On the lid of an electrophoresis cell, the minus lead's socket needs a seat that holds it upright over a fixed pin, lets it find that pin, and gives the hand something to lift by. The bought socket has a 9.5 mm body, a collar 13.5 mm across that rests on top, and, 30 mm below the collar, the lower end of a soft barb, 11.5 mm across and 3 mm long; it should float 0.5 mm sideways. The seat stands on a 5 mm acrylic lid with a 13 mm hole under the socket; pulling the lid off may put 20 N on the seat and 7 N on the socket, and 300 a year are made.

I hold the socket by its own barb, so a lead can be fitted without screws or glue. The holder is an acrylic block, 17 x 35 x 30 mm, milled and cemented to the lid.

Its 10.5 mm hole gives the 9.5 mm body 0.5 mm of float all round. The barb squeezes through and opens in a counterbore 13 across and 3.3 deep at the bottom, which leaves 0.3 mm of play along the axis. That is less than cast sheet may vary, so the height is faced to 30 mm and not left as bought.

Height and width also make it a handle: fingers close on the 17 mm and pull straight up. Round the hole 3.25 mm of wall remains, and 2 mm round the counterbore. The cemented face is large for 20 N, and the upright corners are rounded to 2 mm.

The part in CadQuery (millimetres):

```python
"""Black holder."""

import cadquery as cq

BLACK_PINS = (0,)
HOLDER_L, HOLDER_W, HOLDER_H, HOLDER_R = 17, 35, 30, 2
HOLDER_HOLE = 10.5
BARB_ROOM = (13, 3.3)

pins = [(0, y) for y in BLACK_PINS]

result = (
    cq.Workplane("XY")
    .box(HOLDER_L, HOLDER_W, HOLDER_H, centered=(True, True, False))
    .edges("|Z")
    .fillet(HOLDER_R)
)
result = result.cut(
    cq.Workplane("XY").pushPoints(pins).circle(HOLDER_HOLE / 2).extrude(HOLDER_H)
)
result = result.cut(
    cq.Workplane("XY").pushPoints(pins).circle(BARB_ROOM[0] / 2).extrude(BARB_ROOM[1])
)
```
